- Spreads the load of a 180 mm square column into a concrete floor that is not level. The column must be set plumb on site, then packed and grouted.
- Datum: the column's axis.
- Load: 20 kN m tipping the column forward. Ignore the help of its raking leg.
- Floor anchors are M20, allowed 30 kN each, and may sit 3 mm off their places.
- Ribs 10 mm thick stand on the centrelines of three sides and reach 110 from the column's faces.
- Room: a rack stands 220 from the axis on one side; the leg's own foot begins 637 away.
- 160 pieces a year.

Anchor pull sets the size. With a 420 mm square plate and anchors on a 320 square, the lever from the rear pair to the front edge is 370. The pull is 20 / 0.37 = 54 kN, or 27 kN an anchor, within the 30 allowed. The plate's 210 half-width stays inside the rack's 220.

That 54 kN pulls 70 mm outside the column's face at the rear, and presses up 120 mm outside it at the front edge, which is worse. A plate 25 thick then sees 148 MPa without counting the ribs. S235 of this thickness yields at 225, so it is enough.

The anchor holes are 26 mm, which gives M20 rods 3 mm each way. Four M16 threaded holes at 160 by 100 take the screws that set the column plumb. They lie 60 from the anchors, so a spanner fits between, and clear of the ribs. The plate is laser cut with 15 mm corners, then drilled in a jig.

The part in build123d (millimetres):

```python
"""Column foot."""

from build123d import *

SIDES = (-1, 1)
FOOT_T = 25
FOOT = 420
ANCHOR_SPAN = 320
ANCHOR_HOLE = 26
JACK_SPAN, JACK = 200, (16, 40)  # these screws set each column plumb; its feet are then packed and grouted


def square(w, h=None, x=0, y=0):
    return [(x + a * w / 2, y + b * (h or w) / 2) for a in SIDES for b in SIDES]


def boss(d, z0, z1, spots=((0, 0),), mode=Mode.ADD):
    with Locations(*[(x, y, (z0 + z1) / 2) for x, y in spots]):
        Cylinder(d / 2, abs(z1 - z0), mode=mode)


def bore(d, z0, z1, spots=((0, 0),)):
    boss(d, z0, z1, spots, Mode.SUBTRACT)


def plate(w, h, t, r=3, x=0, y=0, z=0, mode=Mode.ADD):
    with BuildSketch(Plane.XY.offset(z)) as face:
        with Locations((x, y)):
            RectangleRounded(w, h, r)
    extrude(face.sketch, amount=t, mode=mode)


with BuildPart() as piece:
    plate(FOOT, FOOT, FOOT_T, 15)
    bore(ANCHOR_HOLE, 0, FOOT_T, square(ANCHOR_SPAN))
    bore(JACK[0], 0, FOOT_T, square(ANCHOR_SPAN, JACK_SPAN))

result = piece.part
```
